A data plug on a servo motor latches onto a rigid metal collar round its RJ45 jack, so that cable pull does not reach the circuit board. The collar stands on a flat face of a cast case, over a window 18.6 mm square with R3 corners in a wall 2.1 to 2.4 mm thick, and inside a raised rim that leaves 22 × 23.5 mm with slightly bulged sides. From that face outward, the plug's latch hooks over two catches centred at 5.75 mm, 3 mm wide and 24 mm over their tips, the plug's nose passes through 15.6 × 15 mm, and the collar may stand out 13 mm at most; 5,000 a year, exposed to dust, splashes and repeated plugging.

Thin walls and small, sharp catches favour zinc die casting. Tumbling and 12 µm of nickel then give a clean surface that stands up to plugging.

The die parts half way along, through the catches, so both can be formed without slides. From there the outside narrows by 1.5 degrees each way, which also lets the foot enter the case's rim. The catches stand 1 mm proud of the 22 mm width.

The collar is 11.5 long with a wall of 1.15 at its mouth, thickening to 1.5 at the floor, so the inner core draws outward. The 1.5 mm floor has the opening for the plug's nose, 16 × 15.4 on its outer side. Draft narrows it to 15.76 × 15.16 at the spigot's end, and nickel to 15.73 × 15.13, which leaves 0.13 each way for the casting's tolerance. An opening that starts at the plug's own 15.6 × 15 would end at 15.36 × 14.76 before plating, 0.24 less than the plug needs each way.

Behind the floor, a spigot 18.4 square reaches 2 mm into the window, 0.1 to 0.4 short of the wall's inner face. It locates the collar and gives adhesive a long joint, which both holds and seals it.

CAD program (CadQuery, mm):

```python
"""Shroud. Parted half way along, through the two catches for the plug's latch."""

import cadquery as cq

CORE_DRAFT = 2
CASE_WALL = 2
SHROUD_W = 22
SHROUD_H = 23.5
SHROUD_L = 11.5
SHROUD_WALL = 1.3
WINDOW_SIZE, PLUG_WAY = (18.6, 18.6), (16, 15.4)  # the plug's way at the floor's outer side; draft and nickel leave it over 15.6 x 15 at the spigot's end


def window_outline(inset=0.0):
    return (
        cq.Sketch()
        .rect(WINDOW_SIZE[0] - 2 * inset, WINDOW_SIZE[1] - 2 * inset)
        .vertices()
        .fillet(3 - inset)
    )


def shroud_outline(inset=0.0):
    """A square with bulged sides and round corners."""
    w, h, bulge = SHROUD_W / 2 - inset, SHROUD_H / 2 - inset, 1.3
    corners = [(w - bulge, h - bulge), (bulge - w, h - bulge), (bulge - w, bulge - h), (w - bulge, bulge - h)]
    outline = cq.Sketch()
    for k, middle in enumerate([(0, h), (-w, 0), (0, -h), (w, 0)]):
        outline = outline.arc(corners[k], middle, corners[(k + 1) % 4])
    return outline.assemble().vertices().fillet(4 - inset)


parting = cq.Workplane("XY", origin=(0, 0, SHROUD_L / 2))
catches = parting.rect(SHROUD_W + 2, 3).extrude(1.5, taper=10)
shroud = (
    cq.Workplane("XY", origin=(0, 0, SHROUD_L / 2))
    .placeSketch(shroud_outline())
    .extrude(SHROUD_L / 2, taper=1.5)
    .union(catches)
    .mirror("XY", (0, 0, SHROUD_L / 2), union=True)
)

spigot = cq.Workplane("back").placeSketch(window_outline(0.1)).extrude(CASE_WALL, taper=CORE_DRAFT)

cavity = (
    cq.Workplane("XY")
    .placeSketch(
        shroud_outline(SHROUD_WALL).moved(cq.Location(cq.Vector(0, 0, SHROUD_L))),
        shroud_outline(SHROUD_WALL + 0.3).moved(cq.Location(cq.Vector(0, 0, 1.5))),
    )
    .loft()
)

plug_way = (
    cq.Workplane("back", origin=(0, 0, 1.5))
    .placeSketch(cq.Sketch().rect(*PLUG_WAY).vertices().fillet(2))
    .extrude(1.5 + CASE_WALL, taper=CORE_DRAFT)
)

result = shroud.union(spigot).cut(cavity).cut(plug_way)
```
